Please design the moving table of a linear stage: 65 mm square, top at z 20, carrying 30 N. Origin: stage centre at bench level, y along the travel.

- Top: nine M6 threads at 25 mm pitch, four M3 on a 32 mm square.
- Below: fixed base, top at z 9.5 within x ±9, 9.0 outside. Its rails fill x ±9 to ±14.5 up to z 14.6.
- Two rails hang from the table, 5.5 × 6 × 60: seats z 15.4, backs x ±21. M1.6 screws at x ±19.3, y ±8.5 and ±22.5.
- M2.5 × 10 set screws push the left rail inward at y ±6 and ±20, z 12.
- Left side: M3 at y 9.6 and 16.4, z 13. Right side: M3 lock screw at y 0, z 14, entering 4 mm.
- M2 spring post at x 0, y 30.5, on a face at z 9.9. It hangs into a channel in the base, x ±3.5 with its floor at z 5.

Light weight matters. 500 a year.

Rails set the underside and threads set the top, with little metal between. The table is 10.6 mm thick, milled from 6061-T6 plate with both rail seats in one set-up, then anodised.

Two open-ended pockets 6 mm deep take the hanging rails and swallow the fixed ones with 0.4 mm behind them. The right pocket's outer wall locates its rail. The left pocket is 0.2 mm wider, so that the set screws have room to move theirs.

The middle is relieved by 0.5 mm to pass over the base's land with 0.4 mm of air.

Only 4.6 mm of metal lies above the rails. The M3 holes there are therefore blind: 3.2 mm of thread in a hole 4 mm deep, leaving 0.6 mm. Their floors must be milled flat with a 2.5 mm end mill, as a common drill's point is 0.75 mm long and would break through at that depth. The M6 holes miss the rails and go right through.

The lock screw's thread runs 4.5 mm before it breaks into an M6 hole, enough for its 4 mm.

The part in CadQuery (millimetres):

```python
"""Table. Its underside is z = 0 here, which is z 9.4 above the bench."""

import cadquery as cq

PITCH = {1.6: 0.35, 2: 0.4, 2.5: 0.45, 3: 0.5, 6: 1}  # ISO metric coarse
EDGE = 0.3
MOUTH = 0.2
SIDE, CORNER_R, HEIGHT = 65, 1.5, 20
TABLE_Z = 9.4
LAND = 0.5
TABLE_H = HEIGHT - TABLE_Z
GRID, SMALL_GRID = 25, 32  # M6 on the metric optical table grid; M3
SMALL_THREAD = 3.2  # the M3 holes are blind over the guides
GUIDE_X, GUIDE_Z, GUIDE_GAP = 15, 12, 1
RAIL_W = 5.5
VEE_Z = 3.4
RAIL_SCREW = 1.6
RAIL_HOLE_X = 1.7
RAIL_HOLES = (-22.5, -8.5, 8.5, 22.5)
RAIL_THREAD = 3.1
INNER_X, OUTER_X = GUIDE_X - GUIDE_GAP / 2 - RAIL_W, GUIDE_X + GUIDE_GAP / 2 + RAIL_W
ROOF_Z = GUIDE_Z + VEE_Z
WINDOWS = ((-OUTER_X - 0.2, -INNER_X + 0.4), (INNER_X - 0.4, OUTER_X))  # the left rail has room to be adjusted
PRELOAD_YS = (-20, -6, 6, 20)  # set screws behind the left rail, one beside each rail screw
POST_THREAD = 4.8
BASE_POST_Y = -30.5
TABLE_POST_Y = -BASE_POST_Y
LOCK_Z = 14
ARM_Y = 0.3
ARM_Z = 13
ARM_HOLES = (9.3, 16.1)
SIDE_THREAD = 7


def facing(direction, *points):
    """Places on a face that looks along direction."""
    plane = cq.Plane(origin=points[0], normal=direction)
    return cq.Workplane(plane).pushPoints([plane.toLocalCoords(cq.Vector(*p)) for p in points])


def drill_depth(d, thread):
    return thread + 1.6 * PITCH[d]


def tapped(places, d, thread):
    """A blind tapped hole with the tap drill's run-out."""
    drill = places.circle((d - PITCH[d]) / 2).extrude(-drill_depth(d, thread))
    return places.circle(d / 2).extrude(-thread).union(drill)


LEFT = (-1, 0, 0)
RIGHT = (1, 0, 0)
DOWN = (0, 0, -1)
ON_FACE = (True, True, False)

roof = ROOF_Z - TABLE_Z
table = (
    cq.Workplane("XY")
    .box(SIDE, SIDE, TABLE_H, centered=ON_FACE)
    .edges("|Z")
    .fillet(CORNER_R)
    .faces(">Z")
    .edges()
    .chamfer(EDGE)
)
table = table.cut(cq.Workplane("XY").box(2 * INNER_X, SIDE, LAND, centered=ON_FACE))
for x0, x1 in WINDOWS:
    window = cq.Workplane("XY").box(x1 - x0, SIDE, roof, centered=ON_FACE)
    table = table.cut(window.translate(((x0 + x1) / 2, 0, 0)))

table = (
    table.faces(">Z")
    .workplane(origin=(0, 0, TABLE_H))
    .rarray(GRID, GRID, 3, 3)
    .cskHole(6, 6 + 2 * MOUTH, 90)
    .faces(">Z")
    .workplane(origin=(0, 0, TABLE_H))
    .rarray(SMALL_GRID, SMALL_GRID, 2, 2)
    .cskHole(3, 3 + 2 * MOUTH, 90, SMALL_THREAD)
)
small_holes = cq.Workplane("XY", origin=(0, 0, TABLE_H)).rarray(SMALL_GRID, SMALL_GRID, 2, 2)
table = table.cut(tapped(small_holes, 3, SMALL_THREAD))

rail_holes = facing(DOWN, *[(s * (OUTER_X - RAIL_HOLE_X), y, roof) for s in (-1, 1) for y in RAIL_HOLES])
table = table.cut(tapped(rail_holes, RAIL_SCREW, RAIL_THREAD))
table = table.cut(tapped(facing(DOWN, (0, TABLE_POST_Y, LAND)), 2, POST_THREAD))

preload_holes = facing(LEFT, *[(-SIDE / 2, y, GUIDE_Z - TABLE_Z) for y in PRELOAD_YS])
table = table.cut(preload_holes.circle(2.5 / 2).extrude(-(SIDE / 2 - OUTER_X)))
arm_holes = facing(LEFT, *[(-SIDE / 2, ARM_Y + y, ARM_Z - TABLE_Z) for y in ARM_HOLES])
table = table.cut(tapped(arm_holes, 3, SIDE_THREAD))
lock_hole = facing(RIGHT, (SIDE / 2, 0, LOCK_Z - TABLE_Z))
table = table.cut(lock_hole.circle(3 / 2).extrude(-(SIDE / 2 - GRID)))

result = table
```
